A cloth clip on the back of a badge reel has two jaws; this is the one next to the case. Datum: the swivel rivet's axis, z = 0 on the face towards the case, y towards the finger end.

- Rivet: 2.5 mm tail, set over this jaw to a head 4 mm across and 0.6 high. The jaw turns on the case, which supports it out to 8 mm from the rivet.
- Pivot pin: 2.5 mm, across the jaw at y = 0, z = 4.2.
- Moving jaw: 10.4 mm wide at the pin. Its teeth come down at y = -18.7 to z = 0.5. Its stop lugs land between y = 8 and 12.
- Torsion spring round the pin, 5.3 mm outside: one leg presses on this jaw at y = 11, with 13 N when open.

The faceplate hides the clip up to y = 15. The clip must hold cloth against a steady tug, and the thumb may press with 20 N. Indoors, 20,000 a year.

Thin steel does this if it is folded. The jaw is 0.5 mm DC01 strip from a progressive die, nickel plated against rust and sweat.

A flat strip 12 mm wide would see about 13 x 8.2 = 107 N mm just behind the pivot, or some 210 MPa, which is close to yield for soft steel. So both edges are turned up into rails 2.6 mm high, which make a channel from near the nose to y = 12. The same folds rise into the pivot ears, with a 2.8 mm radius round a 2.7 mm hole. Between the ears are 11 mm, which leaves the moving jaw 0.3 mm a side.

The nose is turned up 2.4 mm and cut into three teeth. They stand just beyond the moving jaw's teeth, so cloth is bent over them as well as pinched.

The finger end stops at y = 14, behind the plate, with 1.8 mm corners that do not scratch.

The model, in CadQuery:

```python
"""Base jaw."""

import cadquery as cq

FIT = 0.05
RUN = 0.3
JAW_T, JAW_W, JAW_R, JAW_TAIL, THUMB_R = 0.5, 8.4, 0.5, 14, 1.8
BASE_NOSE = 20
RAIL_H = 2.6
RAIL_FROM = -17.7
RAIL_TO = 12
RAIL_R = 0.7
TEETH, TOOTH_H, TOOTH_DEEP, TOOTH_LAND = 3, 2.4, 0.9, 0.3
PIN_Z = 4.2
PIN_HOLE = 2.7
EAR_R = 2.8
LEVER_EARS = JAW_W + 2 * (JAW_R + JAW_T)  # over the ears
BASE_EARS = LEVER_EARS + 2 * (RUN + JAW_T)
RIVET_D = 2.5


def toothed(z, way):
    """The gaps between the teeth of a jaw, whose tips are at z and point that way."""
    pitch, root = JAW_W / TEETH, z - way * TOOTH_DEEP
    gap = [
        (TOOTH_LAND - pitch / 2, z),
        (-TOOTH_LAND, root),
        (TOOTH_LAND, root),
        (pitch / 2 - TOOTH_LAND, z),
        (TOOTH_LAND - pitch / 2, z),
    ]
    return cq.Sketch().rarray(pitch, 1, TEETH + 1, 1).polygon(gap)


def cheeks(over, height):
    """Two stiffening rails with the pivot ears, which rise from a web on z = 0."""
    top = height + EAR_R
    inside = (
        cq.Workplane("XY", origin=(0, 0, JAW_T))
        .box(over - 2 * JAW_T, 2 * BASE_NOSE, top, centered=(True, True, False))
        .edges("|Y and <Z")
        .fillet(JAW_R)
    )
    channel = (
        cq.Workplane("XY")
        .box(over, 2 * BASE_NOSE, top, centered=(True, True, False))
        .edges("|Y and <Z")
        .fillet(BEND_OUT)
        .cut(inside)
    )
    ear = cq.Workplane("YZ").slot2D(2 * (height + EAR_R), 2 * EAR_R, 90).extrude(over, both=True)
    pin = cq.Workplane("YZ").center(0, height).circle(PIN_HOLE / 2).extrude(over, both=True)
    side = (
        cq.Workplane("YZ")
        .center((RAIL_FROM + RAIL_TO) / 2, RAIL_H / 2)
        .rect(RAIL_TO - RAIL_FROM, RAIL_H)
        .extrude(over, both=True)
        .union(ear)
        .edges("|X")
        .filter(lambda e: abs(e.Center().z - RAIL_H) < 0.01)
        .fillet(RAIL_R)
        .cut(pin)
    )
    return channel.intersect(side)


BEND_OUT = JAW_R + JAW_T

jaw = (
    cq.Workplane("YZ")
    .moveTo(-BASE_NOSE, TOOTH_H)
    .lineTo(-BASE_NOSE, BEND_OUT)
    .tangentArcPoint((BEND_OUT - BASE_NOSE, 0), relative=False)
    .lineTo(JAW_TAIL, 0)
    .lineTo(JAW_TAIL, JAW_T)
    .lineTo(BEND_OUT - BASE_NOSE, JAW_T)
    .tangentArcPoint((JAW_T - BASE_NOSE, BEND_OUT), relative=False)
    .lineTo(JAW_T - BASE_NOSE, TOOTH_H)
    .close()
    .extrude(JAW_W / 2, both=True)
    .edges("|Z and >Y")
    .fillet(THUMB_R)
    .union(cheeks(BASE_EARS, PIN_Z))
)

gaps = (
    cq.Workplane("XZ", origin=(0, -BASE_NOSE, 0))
    .placeSketch(toothed(TOOTH_H, 1))
    .extrude(BEND_OUT, both=True)
)
rivet = cq.Workplane("XY").circle(RIVET_D / 2 + FIT).extrude(BEND_OUT, both=True)

result = jaw.cut(gaps).cut(rivet)
```
